Front shell of a 32 A plug, 200,000 a year. Datum: the collar's front face.
- Socket: shroud 57.3 mm outside, 49.7 inside, rim 48 mm ahead; key 6 wide, 5.9 high, at 6 o'clock.
- Insert: a 49.3 mm disc lands on the datum, with a 43.6 mm ring behind it. A 49 mm cover clamps from behind and needs 2.5 mm between them. Ring and cover have 2.2 and 2.6 mm gaps at 6 o'clock for location.
- Grip: 72 mm rim, 4 mm behind; 64.2 mm smooth seat, then a 64 mm thread from 9.5 mm, eight starts, 20 mm lead. The joint must keep out splashes.
- Lock: an 8 mm slide at 6 o'clock, 33.6 to 35.8 mm from the axis, enters 2.8 mm past the rim and resists 4 Nm. A 1.3 mm high stop on that rim, 19 to 27° toward 3 o'clock, must end the turn. Allow 0.15 mm of axial error.

Shroud, collar and spigot are one PA6 moulding, tough enough to be dropped. The two halves core it out, and two jaws form the key, seal groove and thread.

The shroud tapers from 57.3 mm at the root to 56.8 at the rim for release. Inside, a 2.5 mm ledge with a 44 mm bore takes the insert's clamping. A 2 mm rib at 6 o'clock fits both gaps, so the insert goes in one way only.

The spigot ends 18 mm behind the datum. Its 61 mm groove stretches a 60 × 2 mm O-ring by 1.7%, and the grip's seat squeezes the cord by about 20%.

With 20 mm lead, 0.15 mm of error turns the joint by 0.15 / 20 × 360 = 2.7°. The lock's pocket is therefore cut 2.7° wider than the slide on the early side. On the other it runs to 29° and takes the stop, which ends the turn 2° late.

The key stands the full 5.9 mm above the 57.3 mm shroud. One of 4.6 mm would run in the same groove, but fall 1.3 mm short of the height asked. The moulded key must still be gauged.

The part in CadQuery (millimetres):

```python
"""Front housing."""

from math import radians, tan
import cadquery as cq

WALL = 2
DRAFT = 0.6
SHROUD_R = 57.3 / 2
SHROUD_IN_R = 49.7 / 2
RIM_Z = 48
KEY_W, KEY_H, KEY_L, KEY_NOSE, KEY_ROUND = 6, 5.9, 16.5, 3, 2  # full height; a lower key runs in the same groove, but misses the size asked
LEDGE_R = 22
LEDGE_Z = -2.5
INDEX_R, INDEX_Z = 20, -7  # a rib at 6 h lets carrier and cover in one way only
COLLAR_R = 36
SEAM_Z = -4
SHROUD_SCORE_Z = 11.5
SCORE = 0.5
JOINT_R, JOINT_Z, SPIGOT_Z, SPIGOT_IN_R = 32, -9.5, -18, 28.6
POCKET_R, POCKET_FROM, POCKET_TO = 33.2, -9.5, 29  # degrees from 6 h; takes the slide over the moulding tolerance
RING_R = 61 / 2
RING_Z = -7
GROOVE_W = 2.7
SLIDE_TIP_Z = -1.2


def outline(*corners):
    """A polygon; a corner's third number rounds it."""
    points = [c[:2] for c in corners]
    sketch = cq.Sketch().polygon(points + points[:1])
    for u, v, radius in (c for c in corners if len(c) == 3):
        sketch = sketch.vertices(cq.selectors.NearestToPointSelector((u, v))).fillet(radius).reset()
    return sketch


def mirrored(side):
    """The corners of a symmetric outline, from those of one side."""
    return side + [(-u, *rest) for u, *rest in reversed(side)]


def section(*corners):
    """Half a section, (radius, z), to revolve."""
    return cq.Workplane("XZ").placeSketch(outline(*corners))


def lean(length, angle=DRAFT):
    return abs(length) * tan(radians(angle))


def score(radius, z):
    """A fine line across the top of a round face, running out toward the sides."""
    inside = cq.Workplane("XY", origin=(0, -3 * SCORE, z)).circle(radius + 2 * SCORE).extrude(-SCORE)
    return cq.Workplane("XY", origin=(0, 0, z)).circle(radius + 1).extrude(-SCORE).cut(inside)


groove = RING_Z + GROOVE_W / 2, RING_Z - GROOVE_W / 2
land = JOINT_R - 0.1

# Key: round-backed, with a step behind its tapered nose
side = [(KEY_W / 2, 1 - SHROUD_R), (KEY_W / 2 - lean(KEY_H, 2), -SHROUD_R - KEY_H, KEY_ROUND)]
key = (
    cq.Workplane("XY", origin=(0, 0, RIM_Z))
    .placeSketch(outline(*mirrored(side)))
    .extrude(-KEY_L)
    .faces("<Z").edges("not >Y").fillet(0.8)
    .faces(">Z").edges("not >Y").fillet(1.2)
)
side = [(KEY_W, 0), (KEY_W, RIM_Z - KEY_NOSE), (KEY_W / 2 - SCORE, RIM_Z - KEY_NOSE), (KEY_W / 3, RIM_Z - 0.3, 0.5)]
base = outline(*mirrored(side))
tip = cq.Sketch().face(base.wires().val().offset2D(-lean(KEY_H + 2), "intersection")[0])
base.reset()
nose = (
    cq.Workplane("XZ", origin=(0, 1 - SHROUD_R, 0))
    .placeSketch(base, tip.moved(cq.Location(cq.Vector(0, 0, KEY_H + 2))))
    .loft()
)
key = key.intersect(nose)

front = section(
    (LEDGE_R, 0), (SHROUD_IN_R, 0), (SHROUD_IN_R + lean(RIM_Z, 0.9), RIM_Z, 0.6),
    (SHROUD_R - lean(RIM_Z, 0.3), RIM_Z, 0.8), (SHROUD_R, 0.3, 0.8), (COLLAR_R, 0, 0.6), (COLLAR_R, SEAM_Z, 0.4),
    (land, SEAM_Z), (land, groove[0]), (RING_R, groove[0]), (RING_R, groove[1]), (land, groove[1]),
    (JOINT_R, JOINT_Z), (JOINT_R, SPIGOT_Z + 1), (JOINT_R - 1, SPIGOT_Z),
    (SPIGOT_IN_R + lean(SPIGOT_Z), SPIGOT_Z), (SPIGOT_IN_R, LEDGE_Z, 1), (LEDGE_R, LEDGE_Z),
).revolve(360, (0, 0, 0), (0, 1, 0))
front = front.union(key).cut(score(SHROUD_R, SHROUD_SCORE_Z))

# Pocket for slide and stop, and the index rib
pocket = (
    section((POCKET_R, SEAM_Z), (POCKET_R, SLIDE_TIP_Z), (COLLAR_R + 1, SLIDE_TIP_Z), (COLLAR_R + 1, SEAM_Z))
    .revolve(POCKET_TO - POCKET_FROM, (0, 0, 0), (0, 1, 0))
    .rotate((0, 0, 0), (0, 0, 1), 270 + POCKET_FROM)
)
rib = (
    cq.Workplane("XY")
    .workplane(invert=True)
    .center(0, (INDEX_R + SPIGOT_IN_R + 1) / 2)
    .rect(WALL, SPIGOT_IN_R + 1 - INDEX_R)
    .extrude(-INDEX_Z, taper=DRAFT)
)

result = front.cut(pocket).union(rib)
```
